Job: take the torque of a brass wheel and drive the next, a steel one, while turning on a fixed pin. At stall that is 0.067 N m; free speed is 680 rpm, both ways.

The datum is the lower thrust face; the upper one is at 7.5 mm. Leave about 0.3 mm of end play between them.

- Pin: 1.5 mm h6, hardened, through the full height.
- Brass wheel: plain bore 3.6 mm, from 0.35 to 2.55 mm. The pinion is pushed in from above, and the two must turn as one.
- Driven wheel: 50 teeth of module 0.3, 20°, shift -0.3, on centres of 9.3 mm, from 4.55 to 6.95 mm, with 0.3 mm of upward float. The ratio is 50:12.

Both thrust faces are moulded plastic. Greased once. Yearly need: 20,000.

At stall the teeth push with 0.067 / 0.0018 = 37 N on a 2.4 mm face, and each of the 12 meets its mate four times as often as the wheel's teeth do. That calls for a hard surface: 16MnCr5, turned, reamed, hobbed, deburred and case-hardened.

A shift of +0.3 matches the wheel and thickens the roots. The teeth are 4.38 mm over the tips, and the rim over the bore is 0.75 mm, a little more than a tooth's height.

The teeth run the full length. At the lower end they are turned down to 3.63 mm, so the hardened stubs grip 0.03 mm tight in the brass bore, up to a shoulder. No key or ground seat is needed.

At 7.2 mm long it has 0.3 mm of end play. The 1.52 mm bore runs right through, which limits tilt to 0.02 / 7.2, about 3 mrad. Both ends taper to plain rings, so no tooth edge scrapes the plastic.

The model, in CadQuery:

```python
"""Second pinion. z = 0 is its lower end, which lies on 0.05 mm of grease above the lower thrust face."""

from math import acos, cos, pi, radians, sin, tan
import cadquery as cq

deck_z = 22.5


class Teeth:
    """Involute spur teeth; backlash is what the tooth is thinned by on its pitch circle."""

    def __init__(self, module, count, shift, backlash, pressure_angle=20):
        self.module = module
        self.count = count
        self.shift = shift
        self.backlash = backlash
        self.pressure_angle = pressure_angle

    @property
    def pitch_d(self):
        return self.module * self.count

    @property
    def tip_d(self):
        return self.module * (self.count + 2 + 2 * self.shift)

    @property
    def root_d(self):
        return self.module * (self.count - 2.5 + 2 * self.shift)


second_pinion = Teeth(0.3, 12, 0.3, 0.01)  # tips 0.4 modules wide, for their hard case
far_pin_d = 1.5
tower_z = 27.4
end_play, grease_film = 0.3, 0.05  # each shaft floats between two mouldings, and lies on grease
face_gap = end_play + 0.4  # between gears that overlap; 0.4 is left when one floats up to the other
first_wheel_w = 1.2
second_wheel_w = 1.3
third_wheel_w = 2.4
output_wheel_w = 4.5
stub_lead, tooth_relief, edge_break = 0.3, 0.2, 0.1  # a pinion's teeth are chamfered away at both ends, which bear on plain rings
first_z, second_z = deck_z + grease_film, tower_z + grease_film
first_wheel_z = first_z + stub_lead
second_wheel_z = first_wheel_z + first_wheel_w + face_gap
output_wheel_z = second_wheel_z + second_wheel_w + face_gap
third_wheel_z = output_wheel_z + output_wheel_w + face_gap
gear_top_z = third_wheel_z + third_wheel_w + stub_lead
crown_t = 2.2
far_bore_d = far_pin_d + 0.02
small_seat_d = 3.6
stub_press = 0.03


class CompoundGear:
    """A steel pinion whose teeth, turned down to a stub, grip like a knurl in the plain reamed bore of a wheel."""

    def __init__(self, pinion, length, bore_d, seat_d, seat_l):
        self.pinion = pinion
        self.length = length
        self.bore_d = bore_d
        self.seat_d = seat_d
        self.seat_l = seat_l

    @property
    def stub_d(self):
        return self.seat_d + stub_press

    @property
    def stub_l(self):
        return self.seat_l + stub_lead


second = CompoundGear(second_pinion, gear_top_z - second_z, far_bore_d, small_seat_d, crown_t)


def turned(points):
    """A round piece, from the (diameter, z) points of its half section."""
    section = cq.Workplane("XZ").polyline([(d / 2, z) for d, z in points]).close()
    return section.revolve(360, (0, 0, 0), (0, 1, 0))


def tooth_gaps(teeth, length):
    """All gaps between the teeth, from z = 0 up; a tooth is centred on +x."""
    angle = radians(teeth.pressure_angle)
    base_r, root_r, tip_r = teeth.pitch_d / 2 * cos(angle), teeth.root_d / 2, teeth.tip_d / 2 + 0.01
    thickness = teeth.module * (pi / 2 + 2 * teeth.shift * tan(angle)) - teeth.backlash

    def flank(r, side):
        roll = acos(min(base_r / r, 1))
        half_gap = pi / teeth.count - thickness / teeth.pitch_d - (tan(angle) - angle) + (tan(roll) - roll)
        return r * cos(half_gap), side * r * sin(half_gap)

    # the flanks run radially from the root to the base circle
    mid_r = (base_r + tip_r) / 2
    gap = (
        cq.Workplane("XY")
        .moveTo(*flank(root_r, -1))
        .threePointArc((root_r, 0), flank(root_r, 1))
        .lineTo(*flank(base_r, 1))
        .threePointArc(flank(mid_r, 1), flank(tip_r, 1))
        .lineTo(tip_r + teeth.module, 0)
        .lineTo(*flank(tip_r, -1))
        .threePointArc(flank(mid_r, -1), flank(base_r, -1))
        .close()
        .extrude(length)
        .val()
    )
    return (
        cq.Workplane("XY")
        .polarArray(0, 180 / teeth.count, 360, teeth.count)
        .eachpoint(lambda loc: gap.moved(loc))
    )


def pinion_profile(gear):
    """(diameter, z) up the outside of a pinion's blank, from the end of its stub."""
    ring_d, tip_d = gear.pinion.root_d - edge_break, gear.pinion.tip_d
    return [(ring_d, 0), (gear.stub_d, stub_lead), (gear.stub_d, gear.stub_l), (tip_d, gear.stub_l), (tip_d, gear.length - tooth_relief), (ring_d, gear.length)]


def bore_profile(gear):
    """(diameter, z) down the bore, which is countersunk at both ends."""
    mouth_d = gear.bore_d + 2 * edge_break
    return [(mouth_d, gear.length), (gear.bore_d, gear.length - edge_break), (gear.bore_d, edge_break), (mouth_d, 0)]


gear = second

pinion = turned([*pinion_profile(gear), *bore_profile(gear)]).cut(tooth_gaps(gear.pinion, gear.length))

result = pinion
```
